This is the bar across a refrigerator cabinet between the freezer opening and the fresh-food opening. It carries the hinge that both doors share.

- Datum: x from the cabinet's middle, y back from its front face, z from the floor.
- It joins the side panels, whose inner faces are at x = ±376.4. A 0.6 mm steel face sheet lies in front of it, from y = 0 to 0.6.
- The hinge is held by two M5 bolts at x = 280 and 330, z = 1,210. They screw into a tapped plate, 74 × 18 × 5 mm, behind the bar.
- Liner rims lie behind the face sheet up to z = 1,168 and again from 1,226.
- A self-adhesive foil heater, 580 × 32 mm, needs a flat seat behind the front.
- Loads: 380 N down on a pin at x = 357, y = -55; 230 N forward when a loaded door stands open.
- Foam surrounds it later. 100,000 a year.

The load sits close to one end, so the joint to the side panel matters as much as the bar. I stamp and bend one piece of 2 mm S235, which spot-welds to the shell and is coated with it.

- **Section:** a channel open to the back, 52 mm high and 29.4 mm deep. It leaves 3 mm to each liner rim. The flat of its web is 44 mm high, enough for the 32 mm heater.
- **Strength:** 230 N forward, 71 mm from the end, gives about 14.8 Nm. With a section modulus near 880 mm³ that is 17 MPa.
- **Ends:** the web turns back into a tab along each side panel, 42 mm high and reaching y = 90. The hinge load twists the bar by about 21 Nm. The tab's welds carry the 380 N itself as well. Two on one tab, 70 mm apart at y = 12 and 82, would take about 740 N at the front and 360 N the other way at the rear; a sound spot weld in the 0.6 mm side panel holds over 1 kN. An open channel is weak in twist, so this load has to be tested on a foamed cabinet.
- **Flanges** stop 6 mm short of the side panels, which leaves the tab's bend free.
- **Holes:** two of 5.5 mm for the bolts.

The part in CadQuery (millimetres):

```python
"""Mullion channel. Carries the centre hinge; a tab at each end is welded to a side panel."""

import cadquery as cq

X = 377
SHEET = 0.6
CHANNEL_Z = (1171, 1223)
CHANNEL_T = 2
CHANNEL_DEPTH = 30
CHANNEL_TAB = 90
CENTRE_BOLT = (305, 1210)
BOLT_PITCH = 25
SIDES = (-1, 1)


def block(low, high, bends, radius):
    """A box between two corners, with its bends rounded."""
    size = [b - a for a, b in zip(low, high)]
    return cq.Workplane(origin=low).box(*size, centered=False).edges(bends).fillet(radius)


CENTRE_BOLTS = [(CENTRE_BOLT[0] + s * BOLT_PITCH, CENTRE_BOLT[1]) for s in SIDES]

(low, high), t, end = CHANNEL_Z, CHANNEL_T, X - SHEET

channel = block(
    (6 - end, SHEET, low), (end - 6, CHANNEL_DEPTH, high), "|X and <Y", 2 * t
).cut(
    block((6 - end, SHEET + t, low + t), (end - 6, CHANNEL_DEPTH, high - t), "|X and <Y", t)
)

tabs = block(
    (-end, SHEET, low + 5), (end, CHANNEL_TAB, high - 5), "|Z and <Y", 2 * t
).cut(
    block((t - end, SHEET + t, low + 5), (end - t, CHANNEL_TAB, high - 5), "|Z and <Y", t)
)

bolt_holes = (
    cq.Workplane("XZ", origin=(0, SHEET, 0))
    .pushPoints(CENTRE_BOLTS)
    .circle(5.5 / 2)
    .extrude(-t)
)

result = channel.union(tabs).cut(bolt_holes)
```
